- Holds the mast of a drone's satellite receiver and compass upright on a deck.
- Datum: mast axis at the deck's upper face.
- Deck: 2 mm thick, with a 3.4 mm hole on the axis for an M3 x 6 screw from below, and a 2.1 mm hole 6 mm to the right for a 2 x 4 mm spring pin.
- Mast: 4 mm rod, lower end 10 mm up. A flat facing the rear, 4 mm long and 0.5 mm deep, is centred 25 mm up.
- The mast must not turn, or the compass heading is wrong. It should lift out for repair.
- The receiver weighs 25 g, centred 107 mm up; allow 3 g sideways.
- Nothing magnetic near the compass.
- A battery stands 14 mm to the right of the axis.
- Outdoors; 20 a year.

Apart from two small holes off its axis this is a round part, so it is turned from aluminium 6061-T6, which does not disturb the compass.

Sideways at 3 g the receiver pulls with 0.74 N, or 79 N mm at the deck. An 18 mm flange spreads that, and still leaves 5 mm to the battery. A cone leads from the flange into a 10 mm stem, 30 mm tall.

The mast stands in a 4.1 mm bore 20 mm deep. That depth limits the lean from 0.1 mm of play to about 0.3°. An M3 set screw, 25 mm up, presses on the mast's flat, so the mast cannot turn and comes out with one screw.

Below, an M3 thread takes the deck screw, with about 1.5 mm of metal left under the mast's bore. The spring pin sits in a hole 2 mm deep, 6 mm off the axis, and stops the foot turning on its single screw.

CAD program (build123d, mm):

```python
"""Mast foot."""

from build123d import *

UP = (Align.CENTER, Align.CENTER, Align.MIN)
DOWN = (Align.CENTER, Align.CENTER, Align.MAX)
PITCH = {2.5: 0.45, 3: 0.5, 4: 0.7, 6: 1}
DRILL_POINT = 0.3  # height of a 118 degree point, over the diameter
KEY_D = 2
KEY_L = 4
DECK = 2
MAST_BORE = 4.1
FOOT_THREAD, FOOT_DRILL, FOOT_KEY_X = 5, 6.5, 6
FOOT_H, FOOT_D, FOOT_FLANGE_D, FOOT_FLANGE_H, FOOT_SOCKET, FOOT_SCREW_Z = 30, 10, 18, 3, 20, 25


def drilled(d, depth):
    """A blind hole with the drill's point, down from the current places."""
    Cylinder(d / 2, depth, align=DOWN, mode=Mode.SUBTRACT)
    with Locations((0, 0, -depth)):
        Cone(0, d / 2, DRILL_POINT * d, align=DOWN, mode=Mode.SUBTRACT)


def tapped(d, thread, depth):
    drilled(d - PITCH[d], depth)
    Cylinder(d / 2, thread, align=DOWN, mode=Mode.SUBTRACT)


def half_section(points):
    """The section of a turned piece, from (radius, height) corners."""
    with BuildSketch(Plane.XZ, mode=Mode.PRIVATE) as sketch:
        with BuildLine():
            Polyline(*points, close=True)
        make_face()
    return sketch.sketch


def set_screw_hole(z):
    with Locations((0, 0, z)):
        Cylinder(1.5, FOOT_D, rotation=(-90, 0, 0), align=UP, mode=Mode.SUBTRACT)


with BuildPart() as foot:
    revolve(half_section([(0, 0), (FOOT_FLANGE_D / 2, 0), (FOOT_FLANGE_D / 2, FOOT_FLANGE_H - 1), (FOOT_D / 2, FOOT_FLANGE_H + 2),
                          (FOOT_D / 2, FOOT_H - 0.5), (FOOT_D / 2 - 0.5, FOOT_H), (0, FOOT_H)]), Axis.Z)
    with Locations((0, 0, FOOT_H)):
        drilled(MAST_BORE, FOOT_SOCKET)
    with Locations(Rot(180, 0, 0)):
        tapped(3, FOOT_THREAD, FOOT_DRILL)
    with Locations(Pos(FOOT_KEY_X, 0) * Rot(180, 0, 0)):
        drilled(KEY_D, KEY_L - DECK)
    set_screw_hole(FOOT_SCREW_Z)

result = foot.part
```
